Staff open a small hatch in a robot's side to reach a switch or a charging socket, several times a day and without tools.

- Window: 100 wide, 64 high, corners 5, in a 3 mm wall that curves outward with a radius of 1,100. The hatch must lie flush with the painted wall.
- Behind it a steel plate faces outward, 30 mm inside the wall's outermost line. Magnets of 6 x 3 mm can land on it 42 to each side of the window's middle and 16 below it.
- Round the upper part of the window the body's inner cover lies 3.8 mm behind the wall's outer face.
- A fingernail must be enough to open it.
- One hatch fits either side of the robot.
- 40 a year.

A curved lid with long posts on its back would need a mould, or gluing. Printed in PA12 powder it is one piece without tools, and it takes the same paint as the wall.

The lid is 99 x 63 mm, for an even gap of 0.5 mm, and follows the wall's 1,100 mm curve. It is 2.6 mm thick, which leaves 1.2 mm to the inner cover behind its upper part.

Two posts of 10 mm reach back to the steel plate. Each has a pocket 6.2 mm wide and 3 mm deep for a magnet, flush with the post's end, so the magnets touch the steel and the posts set the lid's depth.

A shallow notch, 20 mm long and 2.5 mm deep, in the lower edge takes a fingernail. The shape is the same left and right, so one part fits both sides.

The model, in build123d:

```python
"""Side hatch. It lies in the right side, seen from the front; two posts carry magnets to the steel plate behind it.

The origin is on the floor under the robot's middle: x points out through the window, z up, and the window's middle is at (270, 0, 245).
The band is the wall that the window is cut in.
"""

import math
from build123d import *

BASE_HALF, BASE_CROWN, BASE_CORNER = 270, 1100, 125
BASE_PLAN = (BASE_HALF, BASE_HALF, BASE_CROWN, BASE_CROWN, BASE_CORNER)
BAND_WALL = 3
HATCH_W, HATCH_H, HATCH_R, HATCH_Z, HATCH_GAP = 100, 64, 5, 245, 0.5  # one in each side
NAIL_NOTCH = (20, 6)  # half of it cuts the hatch's lower edge
PORT_X = 240
PORT_Z = 229
MAGNET_Y = 42


def sin(a):
    return math.sin(math.radians(a))


def cos(a):
    return math.cos(math.radians(a))


def quarter(half_x, half_y, side, front, corner, draft=0.0):
    """A crowned quarter outline from the middle of the front to the middle of the side: three arcs (centre, radius, from, to)."""
    p, q = Vector(0, front - half_y), Vector(half_x - side * cos(draft), side * sin(draft))
    span, way = (q - p).length, (q - p).normalized()
    along = ((front - corner) ** 2 - (side - corner) ** 2 + span**2) / (2 * span)
    c = p + way * along + Vector(-way.Y, way.X) * math.sqrt((front - corner) ** 2 - along**2)
    first, second = (math.degrees(math.atan2(c.X - v.X, v.Y - c.Y)) for v in (p, q))
    return [(p, front, 0, first), (c, corner, first, second), (q, side, second, 90 - draft)]


def on_arc(centre, radius, angle):
    return centre + Vector(sin(angle), -cos(angle)) * radius


def crowned(plan, grow=0.0, sides=(1, -1)):
    """The arcs of a crowned outline round the origin; sides (1,) gives only the half toward -y."""
    (p, front, _, first), (c, corner, _, second), (q, side, _, _) = quarter(*plan)
    edges = []
    for sy in sides:
        arcs = [[on_arc(p, front + grow, a) for a in (-first, 0, first)]]
        for sx in (1, -1):
            for centre, radius, a, b in ((c, corner, first, second), (q, side, second, 90 if len(sides) == 1 else 180 - second))[: 2 if sy > 0 else 1]:
                arcs.append([Vector(sx * v.X, v.Y) for v in (on_arc(centre, radius + grow, t) for t in (a, (a + b) / 2, b))])
        edges += [Edge.make_three_point_arc(*(Vector(v.X, sy * v.Y) for v in arc)) for arc in arcs]
    return edges


def plan_face(inset=0.0, plan=BASE_PLAN):
    return Face(Wire(crowned(plan, -inset)))


QUARTER_RUN = sum(r * math.radians(b - a) for _, r, a, b in quarter(*BASE_PLAN))


def round_base(run, inset=0.0):
    """The place that lies so far along the band from the middle of the front, and the angle of its normal."""
    if run < 0:
        point, angle = round_base(-run, inset)
        return Vector(-point.X, point.Y), -angle
    turns, rest = divmod(run, QUARTER_RUN)
    for centre, radius, a, b in quarter(*BASE_PLAN):
        if rest <= radius * math.radians(b - a) + 1e-9:
            angle = a + math.degrees(rest / radius)
            return on_arc(centre, radius - inset, angle).rotate(Axis.Z, 90 * turns), angle + 90 * turns
        rest -= radius * math.radians(b - a)


def band_plane(run, z, inset=0.0):
    """A plane on the band: z points outward, y up."""
    point, angle = round_base(run, inset)
    return Plane(point + Vector(0, 0, z), x_dir=(cos(angle), sin(angle), 0), z_dir=(sin(angle), -cos(angle), 0))


def through(plane, face, deep=20.0):
    """A cutter square to a plane, to both sides of it."""
    return Solid.extrude(plane.offset(-deep) * face, plane.z_dir * 2 * deep)


def rounded(w, h, r):
    with BuildSketch() as sketch:
        if 2 * r < min(w, h):
            RectangleRounded(w, h, r)
        elif w == h:
            Circle(r)
        else:
            SlotOverall(max(w, h), min(w, h), rotation=90 * (h > w))
    return sketch.sketch.face()


def base_ring(outer, inner, low, high):
    with BuildPart() as ring:
        with BuildSketch(Plane.XY.offset(low)):
            add(plan_face(outer))
            add(plan_face(inner), mode=Mode.SUBTRACT)
        extrude(amount=high - low)
    return ring.part


with BuildPart() as hatch:
    add(through(band_plane(QUARTER_RUN, HATCH_Z), rounded(HATCH_W - 2 * HATCH_GAP, HATCH_H - 2 * HATCH_GAP, HATCH_R - HATCH_GAP), 8))
    add(base_ring(0, BAND_WALL - 0.4, HATCH_Z - HATCH_H, HATCH_Z + HATCH_H), mode=Mode.INTERSECT)
    add(through(band_plane(QUARTER_RUN, HATCH_Z - HATCH_H / 2), rounded(*NAIL_NOTCH, NAIL_NOTCH[1] / 2), 8), mode=Mode.SUBTRACT)
    posts = Plane.YZ.offset(PORT_X)
    with BuildSketch(posts), Locations((MAGNET_Y, PORT_Z), (-MAGNET_Y, PORT_Z)):
        Circle(5)
    extrude(amount=BASE_HALF - PORT_X - 2)
    with BuildSketch(posts), Locations((MAGNET_Y, PORT_Z), (-MAGNET_Y, PORT_Z)):
        Circle(6.2 / 2)
    extrude(amount=3, mode=Mode.SUBTRACT)

result = hatch.part
```
